- A flush service door in the front of a machine's base, opened by hand through 90 degrees.
- Datum: the middle of the opening, on the wall's outer face; x right, y up, depth inward.
- Opening: 610 x 396 mm in a 1.5 mm wall.
- Pivots: two fixed upright pins, 6 mm in diameter, at x -289 and 12 mm deep. They enter from lugs whose faces lie at y ±196.5; a 0.5 mm washer goes under the door.
- Stops: two keepers at y -116 and 102, covering x 297 to 327. Their fronts lie 20 mm deep, their backs 26 mm.
- Locks: two bought cam locks with 19 mm barrels, 16 mm across the flats. The cam reaches 76 mm from the axis.
- Mains equipment stands behind it, so the door needs an earth connection for an M4 stud.
- 300 a year.

The opening, the lugs and the keepers set the outside: 606 x 392 mm with 2 mm of gap, and 20 mm deep, so the flange meets the keepers as the face comes flush. I make it as a pan from 1.5 mm DC01, laser-cut and folded on four sides. The flanges stiffen the sheet and carry the pivots. The coating is powder.

The 6.2 mm pivot holes are drilled through top and bottom flange after folding, so bend errors can't put them out of line. They lie 14 mm from the hinge edge. As the door opens, its front corner, folded to an outside radius of 3 mm, swings on a radius of 17.2 mm. At the wall's back face it reaches 13.6 mm from the pin, and the opening's edge is 16 mm away.

The locks sit at x 250, level with the keepers, so the cams reach x 326. Their holes are 19.3 mm with flats 16.3 mm apart, which keep the barrels from turning. A 4 mm hole near the hinge takes the earth stud. It is pressed in before coating, and its thread and a 12 mm circle round it on the inner face are masked, because powder would insulate the earth lug.

The part in CadQuery (millimetres):

```python
"""Door. x is right and y up, as in the brief; z points out of the wall, so depths are negative."""

import cadquery as cq

STUD = 4

SHEET = 1.5
DOOR = (606, 392)
DOOR_DEEP = 20
DOOR_PIVOT = (14 - DOOR[0] / 2, -12)
LOCKS = [(250, -116), (250, 102)]
LOCK, LOCK_FLATS = 19, 16
DOOR_STUD = (-230, 110)


def channel(length, width, deep, t):
    """A sheet whose outer face lies on z = 0, with a flange folded down at each end of its length."""
    base = cq.Workplane("XY", origin=(0, 0, -deep))
    outer = (
        base.box(length, width, deep, centered=(True, True, False))
        .edges("|Y and >Z")
        .fillet(2 * t)
    )
    inner = (
        base.box(length - 2 * t, width, deep - t, centered=(True, True, False))
        .edges("|Y and >Z")
        .fillet(t)
    )
    return outer.cut(inner)


def pan(size, deep, t):
    """A sheet whose outer face lies on z = 0, with four flanges folded down and relieved corners."""
    sides = channel(size[0], size[1] - 4 * t, deep, t)
    ends = channel(size[1], size[0] - 4 * t, deep, t).rotate((0, 0, 0), (0, 0, 1), 90)
    return sides.union(ends)


def make_door():
    # their flats keep the barrels from turning
    lock_holes = (
        cq.Workplane("XY")
        .pushPoints(LOCKS)
        .circle((LOCK + 0.3) / 2)
        .extrude(-SHEET)
        .intersect(
            cq.Workplane("XY")
            .pushPoints(LOCKS)
            .rect(2 * LOCK, LOCK_FLATS + 0.3)
            .extrude(-SHEET)
        )
    )
    stud_hole = cq.Workplane("XY").center(*DOOR_STUD).circle(STUD / 2).extrude(-SHEET)
    pivot_holes = (
        cq.Workplane("XZ", origin=(0, DOOR[1] / 2, 0))
        .center(*DOOR_PIVOT)
        .circle(6.2 / 2)
        .extrude(DOOR[1])
    )
    return pan(DOOR, DOOR_DEEP, SHEET).cut(lock_holes).cut(stud_hole).cut(pivot_holes)


result = make_door()
```
